A bronze toothed rim tilts a welding table through 90 degrees. This part joins the rim to its hub and limits the travel. Datum: the tilt axis. 0 degrees is the radius at the worm with the table level; the rim's working part runs to −90.
- Hub: 44 mm outside diameter.
- Rim: flat seat from radius 78 to 92.5 mm, in a rebate 6 mm deep. At radius 85 mm it has M6 screws at 4, −30, −60 and −94 degrees and 6 mm dowels at −13 and −77.
- A fixed stop, 16 mm wide, stands at radius 66 to 74 mm on the worm's radius. It must act one degree past each end of travel.
- A fixed flange lies 14 mm behind the rim's seat.
- Torque 215 N m.
- 300 a year.

Only a quarter turn is used, so the plate is a quarter disc of 92 mm radius, carried 23 mm past each end for the outer screws. It drops into the rim's rebate with 0.5 mm to spare. At 8 mm thick it leaves 6 mm to the flange behind.

The stop works inside the plate, which saves a separate pair of stops. A curved window from radius 64 to 77 mm lets it pass, and the window's ends are set half the stop's width beyond −91 and +1 degrees. About 13.7 mm of plate remains outside each end. The 215 N m puts 3.1 kN on the stop at 70 mm, and the same two strips carry the rim's pull.

Laser-cut S355 suits the outline and welds well to the hub, which enters a 44.2 mm hole. The rim's screw and dowel holes are drilled after that weld, measured from the hub's finished bore, so that the teeth run true to the axis. The plate is then powder coated, with the hub's bore and ends, the rim's seat, the M6 threads and the dowel holes masked: a coat there would keep the dowels out and let the screws slacken.

The model, in build123d:

```python
"""Sector plate. The ends of its window meet the tilt stop."""

import math
from build123d import *

CUT = Mode.SUBTRACT


def polar(r, angle):
    return r * math.cos(math.radians(angle)), r * math.sin(math.radians(angle))


def along(x, z, slope, run, above=0):
    (c, s) = polar(1, slope)
    return x + run * c - above * s, z + run * s + above * c


TILT_RANGE, TILT_OVER = 90, 1  # the stop lies a degree past level and upright
SECTOR_BACK = 23
SECTOR_T = 8
SECTOR_R = 92
SECTOR_HUB_D = 44
SECTOR_EYE_R = 28
RIM_SCREWS, RIM_DOWELS = [polar(85, a) for a in (4, -30, -60, -94)], [polar(85, a) for a in (-13, -77)]
STOP_W = 16
WINDOW_R = (64, 77)


def outline(points, plane=Plane.XY):
    """A sketch through corners (x, y) or (x, y, radius)."""
    with BuildSketch(plane) as sketch:
        Polygon(*[p[:2] for p in points], align=None)
        for x, y, r in (p for p in points if len(p) == 3):
            fillet(sketch.vertices().sort_by_distance((x, y, 0))[0], r)
    return sketch.sketch


def sector_outline(r):
    """A quarter from -Y to +X, and SECTOR_BACK more past each."""
    return outline([(-SECTOR_BACK, SECTOR_BACK, SECTOR_BACK), (-SECTOR_BACK, -r), (r, -r), (r, SECTOR_BACK)])


far, first, last = 2 * SECTOR_R, TILT_OVER, -TILT_RANGE - TILT_OVER
with BuildSketch() as window:
    Circle(WINDOW_R[1])
    Circle(WINDOW_R[0], mode=CUT)
    Polygon(along(0, 0, last, 0, -STOP_W / 2), along(0, 0, last, far, -STOP_W / 2), along(0, 0, first, far, STOP_W / 2), along(0, 0, first, 0, STOP_W / 2), align=None, mode=Mode.INTERSECT)
    fillet(window.vertices(), 1.5)
with BuildPart() as plate:
    with BuildSketch():
        Circle(SECTOR_R)
        add(sector_outline(far), mode=Mode.INTERSECT)
        Circle(SECTOR_EYE_R)
        add(window.sketch, mode=CUT)
        Circle(SECTOR_HUB_D / 2 + 0.1, mode=CUT)
        with Locations(*RIM_SCREWS, *RIM_DOWELS):
            Circle(6 / 2, mode=CUT)
    extrude(amount=SECTOR_T)

result = plate.part
```
